- One of two anticlockwise propellers (seen from above) on a toy quadcopter; 200,000 a year.
- Target: 0.50 N of lift at 5,050 rpm for 6.4 mN m, and 0.78 N at 6,300 rpm.
- Datum: the shoulder of the drive stem, z up.
- Stem: 3.9 mm across at z 0, 3.6 mm at its top, z 16.5; two flats 3.0 mm apart from z 12.2 up; 1.1 mm pilot in its end for a 1.4 mm screw.
- A 10.2 mm cap covers the screw. It clips into the top by two fingers, 2.1 mm wide and 6 mm long, barbs 9.2 mm across at 4.75 mm below the cap's seat, under 45-degree ramps that start 4.35 mm below it. A fingernail must lift it.
- Room: radius 80 mm; the body's top lies 1.2 mm below z 0.
- The body carries one pip for this hand; the propeller must match it.
- It strikes furniture and fingers.

Large and slow is what saves power, so the two blades reach 73.7 mm, inside the 80 mm allowed. They are 18.3 mm wide in plan at a third of the radius and 10.9 mm at the tip, and the pitch falls from 22 to 14 degrees.

Polypropylene bends in a strike where a stiffer plastic would chip. Thickness falls from 1.7 mm near the hub to about 1 mm at the tip. Spin stress is small: the tip runs at 49 m/s, and 900 x 49² / 2 is about 1 MPa.

A long stem sleeves the drive stem down to its shoulder, and flats in the hub take the torque. One screw clamps through a 1 mm roof on a central boss. Round that boss an 8.5 mm cup takes the cap's fingers, with two windows for the barbs and two nail notches in the rim.

It is injection moulded, parted along the blade edges. One pip under each blade root matches the body's.

The part in build123d (millimetres):

```python
"""Propeller A. Anticlockwise from above. The brief's z 0, the shoulder of the drive stem, is z 22 here."""

import math
from bisect import bisect
from functools import cache
from build123d import *

WALL = 1.0
DRAFT = 0.75
SMALL_CLEAR = 1.6
PIP = 1.2
PIP_H = 0.3
PIP_PITCH = 2.4
BLADE_PIP_X = 10
ADAPTER_D = 3.6
ADAPTER_FLATS = 2.9
ADAPTER_TOP = 38.5
FLATS_LOW = 34.2
STEM_LOW, STEM_D, HUB_LOW, HUB_TOP, HUB_D, CUP_D, BLADE_Z = 22, 5.8, 33.5, 39.5, 11, 8.5, 36.5
HUB_BOSS, NAIL_NOTCH = 5.3, (3, 0.5)
PROP_R, TIP_R = 73.7, 3
PLANFORM = [(3, 4.0), (10, 6.2), (17, 8.2), (24, 9.15), (32, 8.7), (48, 7.35), (PROP_R, 5.45)]  # radius, half width in plan
TWIST = [(2, 22, 2.0), (12, 22, 1.7), (24, 20, 1.35), (36, 18, 1.2), (48, 16, 1.1), (62, 15, 1.0), (76, 14, 0.95)]  # radius, angle, thickness
CAMBER, BLADE_EDGE = 0.004, 0.75
FINGER_W = 2.2
FINGER_T = 1.1
CATCH = 4.4
FINGER_BARB = 0.35
CUT = Mode.SUBTRACT


def tan(degrees):
    return math.tan(math.radians(degrees))


def polar(radius, degrees):
    return radius * math.cos(math.radians(degrees)), radius * math.sin(math.radians(degrees))


class Post(BasePartObject):
    """A drafted round, d across at the height tip and widening toward the height root."""

    def __init__(self, d, tip, root, draft=DRAFT, mode=Mode.ADD):
        high = abs(root - tip)
        base = Plane((0, 0, tip), (1, 0, 0), (0, 0, root - tip))
        make = Solid.make_cone(d / 2, d / 2 + high * tan(draft), high, base) if draft else Solid.make_cylinder(d / 2, high, base)
        super().__init__(make, mode=mode)


class Rib(BasePartObject):
    """A drafted block, x by y at the height tip and widening toward the height root."""

    def __init__(self, x, y, tip, root, draft=DRAFT, radius=0, mode=Mode.ADD):
        grow = abs(root - tip) * tan(draft)
        wide = Face.make_rect(x + 2 * grow, y + 2 * grow, Plane((0, 0, root), (1, 0, 0), (0, 0, tip - root)))
        if radius:
            wide = wide.fillet_2d(radius + grow, wide.vertices())
        way = Vector(0, 0, tip - root)
        super().__init__(Solid.extrude_taper(wide, way, draft) if draft else Solid.extrude(wide, way), mode=mode)


def smooth(rows, column):
    """A smooth function through one column of a table, by its first column."""
    line = Edge.make_spline([Vector(r[0], r[column]) for r in rows], [Vector(1, 0)] * 2, scale=False)
    fine = [line.position_at(k / 300) for k in range(301)]
    steps = [p.X for p in fine]

    def value(x):
        k = min(max(bisect(steps, x), 1), 300)
        a, b = fine[k - 1], fine[k]
        return a.Y + (b.Y - a.Y) * (x - a.X) / (b.X - a.X)

    return value


def pip_count(hand):
    return 1 if hand > 0 else 2


def blade_station(radius, angle):
    """The plane of one blade section: x along the chord, toward the leading edge of an anticlockwise rotor."""
    return Plane((radius, 0, BLADE_Z), (0, *polar(1, angle)), (1, 0, 0))


def blade_span(radius):
    return 2 + 1.1 * smooth(PLANFORM, 1)(radius)


def finger_windows(bore, top, floor):
    """Two openings from below, on +x and -x, under whose upper edge a cap's fingers catch"""
    inner, outer, catch = bore - FINGER_T - FINGER_BARB, bore + FINGER_BARB + 0.12, top - CATCH
    with BuildPart() as pair:
        Post(2 * outer, catch, floor, 0.55)
        Post(2 * inner - 0.1, floor, catch, 0.55, mode=CUT)
        Rib(3 * outer, FINGER_W + 0.4, catch, floor, 0.55, mode=Mode.INTERSECT)
    return pair.part


@cache
def propeller_form():
    """Anticlockwise from above."""
    with BuildPart() as blade:
        for radius, angle, thick in TWIST:
            half = blade_span(radius)
            sag = CAMBER * half**2 * 2
            with BuildSketch(blade_station(radius, angle)):
                with BuildLine():
                    back = ThreePointArc((-half, BLADE_EDGE / 2 - sag), (0, thick / 2), (half, BLADE_EDGE / 2 - sag))
                    face = ThreePointArc((-half, -BLADE_EDGE / 2 - sag), (0, -thick / 2), (half, -BLADE_EDGE / 2 - sag))
                    Line(back @ 0, face @ 0)
                    Line(back @ 1, face @ 1)
                make_face()
        loft()
        with BuildSketch(Plane.XY.offset(BLADE_Z)) as plan:
            with BuildLine():
                lead = Spline(*PLANFORM)
                trail = Spline(*[(r, -half) for r, half in PLANFORM])
                Line(lead @ 0, trail @ 0)
                Line(lead @ 1, trail @ 1)
            make_face()
            fillet(plan.vertices().group_by(Axis.X)[-1], TIP_R)
        extrude(amount=10, both=True, mode=Mode.INTERSECT)
    with BuildPart() as propeller:
        Post(HUB_D - 0.1, HUB_TOP, BLADE_Z, 1)
        Post(HUB_D - 0.1, HUB_LOW, BLADE_Z, 1)
        Post(STEM_D - 0.2, STEM_LOW, HUB_LOW)
        with PolarLocations(0, 2):
            add(blade.part)
        Post(CUP_D, HUB_TOP - CATCH - 0.3, HUB_TOP, 0.55, mode=CUT)
        Post(HUB_BOSS, ADAPTER_TOP + WALL, HUB_TOP - CATCH - 0.3)
        add([adapter_stem(0.1), Rot(0, 0, 90) * finger_windows(CUP_D / 2, HUB_TOP, HUB_LOW - 0.5)], mode=CUT)
        Post(SMALL_CLEAR, ADAPTER_TOP, HUB_TOP, 0, mode=CUT)
        with Locations((0, HUB_D / 2), (0, -HUB_D / 2)):  # a nail lifts the cap here
            Rib(NAIL_NOTCH[0], 4, HUB_TOP - NAIL_NOTCH[1], HUB_TOP, 10, mode=CUT)
    return propeller.part


def blade_pips(hand):
    """Under both roots, as many as the body carries for this hand"""
    with BuildPart() as pips:
        with PolarLocations(BLADE_PIP_X, 2), GridLocations(PIP_PITCH, 0, pip_count(hand), 1):
            Post(PIP, BLADE_Z - TWIST[1][2] / 2 - 1.5 * PIP_H, BLADE_Z, 10)
    return pips.part


def adapter_stem(play):
    """The round stem with two drive flats"""
    with BuildPart() as stem:
        Post(ADAPTER_D + play, ADAPTER_TOP, STEM_LOW, 0.55)
        with Locations(*[(0, s * ((ADAPTER_FLATS + play) / 2 + 1.07)) for s in (1, -1)]):
            Rib(6, 2, FLATS_LOW + 2 * play, ADAPTER_TOP + 1, 0.55, mode=CUT)
    return stem.part


with BuildPart() as propeller:
    add([propeller_form(), blade_pips(1)])

result = propeller.part
```
